In four servo motors a stack of these sheets carries eight rows of magnets on the shaft, at up to 4,000 rpm and with peaks of 27 N m on a stack of 232. The shaft's knurled seat is 30.06 mm across; each magnet is 22.5 mm wide with a flat back 30.5 mm from the axis, and a glass band closes the rotor at radius 35. Low inertia helps the axes to accelerate, and 10.3 million sheets are wanted a year.

Ten million sheets a year call for the cheapest blank there is. The widest point is at radius 33.9, so the sheet can be punched from the slug that a slightly larger stator bore leaves. That fixes the material too: 0.5 mm silicon steel.

Eight flats at 30.5 mm take the magnets' backs. Between flats stands a rounded nose about 0.9 mm high. Neighbouring noses leave a magnet about 0.1 mm at each side, so they place it for bonding and back the bond up against torque.

The bore is 30 mm, which gives 0.06 mm of press on the shaft's knurl.

Eight 7 mm holes cut inertia. They lie behind the middle of each magnet, where the flux divides toward its two neighbours, so they cost little field. They leave 4 mm to the bore and 4.5 mm to the flats.

CAD program (build123d, mm):

```python
"""Rotor lamination 70."""

import math
from functools import cache
from build123d import *

class Sizes:
    """A group of named sizes."""

    def __init__(self, **sizes):
        self.__dict__.update(sizes)


CUT = Mode.SUBTRACT
POLES = 8
SHEET = 0.5
CORE_70 = Sizes(rotor=35, bore=35.8, shoe=37.8, shoe_w=15.6, root=49.5, floor=50.9, tooth=9.5, peg=53.4, rim=55, flat=30.5, magnet=22.5, magnet_edge=1.5,
                seat=30, light_r=22.5, light=7, disc=62, rear_bearing=(20, 47, 14), rear_shoulder=26)


@cache
def rotor_outline(c):
    """A flat for each magnet, a nose between two flats, and lightening holes."""
    with BuildSketch() as outline:
        RegularPolygon(c.flat, POLES, major_radius=False, rotation=180 / POLES)
        with PolarLocations(c.flat / math.cos(math.pi / POLES) - 0.3, POLES, 180 / POLES):
            Circle(1.2)
        with PolarLocations(c.light_r, POLES):
            Circle(c.light / 2, mode=CUT)
        Circle(c.seat / 2, mode=CUT)
    return outline.sketch


outline = rotor_outline(CORE_70)

with BuildPart() as sheet:
    extrude(outline, SHEET)

result = sheet.part
```
